A caster fork on a field robot turns about a fixed vertical pin, 20 mm thick, on two sealed bearings of 20 × 42 × 12 mm. The housing for them stands on the fork's steel plate, which is 64 mm long, 81 mm wide and has a 43 mm hole. Taking the plate's top as zero, the upper bearing's top face must lie at 70 mm, under the pin's collar. A washer 4 mm thick and a screw head 10 mm high close the pin from below and may not sink under zero. A caught wheel pushes with 600 N at 130 mm below zero, while 440 N of weight acts 80 mm behind the pin. Expect mud; make 24 a year.

The further apart the bearings sit, the less the tilting wheel loads them. The upper one goes flush with the top, at 58 to 70 mm. The lower one starts at 14 mm, just above the washer and screw head. Their centres are then 44 mm apart, and the lower bearing takes (600 × 194 + 440 × 80)/44 = 3.4 kN, under its static rating of about 5 kN.

The piece is turned from S235 tube, which welds to the fork. It is 50 mm outside, so 4 mm of wall stands round each bearing. The seats are bored 0.02 mm under 42 to stop the rings creeping. That fit leaves a band of only 0.025 mm, and the weld close under the lower seat can pull the bore by more. So both seats are first turned 0.5 mm small, and bored to the size drawn here once the fork is welded. Between them the bore narrows to 37 mm and gives each ring a shoulder.

Below the lower seat the bore opens to 43 mm, matching the plate's hole, so that bearing is pressed in from underneath. The seats are masked when the fork is coated.

The model, in CadQuery:

```python
"""Swivel housing."""

import cadquery as cq

LEAD = 0.5  # lead-in chamfer
TIGHT = 0.02  # taken off the seat of an outer ring that turns: N7
SWIVEL_BEARING, SWIVEL_D, SWIVEL_H, SWIVEL_RECESS = (20, 42, 12), 50, 70, 14  # 6004


def land(d, z0, z1, start=LEAD, end=LEAD):
    """A diameter from z0 to z1 with its chamfers; they are negative in a bore."""
    return [(d - 2 * start, z0)] * bool(start) + [(d, z0 + abs(start)), (d, z1 - abs(end))] + [(d - 2 * end, z1)] * bool(end)


SWIVEL_SEATS = (SWIVEL_RECESS + SWIVEL_BEARING[2], SWIVEL_H - SWIVEL_BEARING[2])
SWIVEL_MOUTH = SWIVEL_BEARING[1] + 1
SWIVEL_OUTSIDE = land(SWIVEL_D, 0, SWIVEL_H)
SWIVEL_INSIDE = (land(SWIVEL_MOUTH, 0, SWIVEL_RECESS - 1, 0, 0) + land(SWIVEL_BEARING[1] - TIGHT, SWIVEL_RECESS - LEAD, SWIVEL_SEATS[0], 0, 0) + land(SWIVEL_BEARING[1] - 5, *SWIVEL_SEATS, 0, 0)
                 + land(SWIVEL_BEARING[1] - TIGHT, SWIVEL_SEATS[1], SWIVEL_H, 0, -LEAD))

result = (
    cq.Workplane("XZ")
    .polyline([(d / 2, z) for d, z in SWIVEL_OUTSIDE + SWIVEL_INSIDE[::-1]])
    .close()
    .revolve(360, (0, 0, 0), (0, 1, 0))
)
```
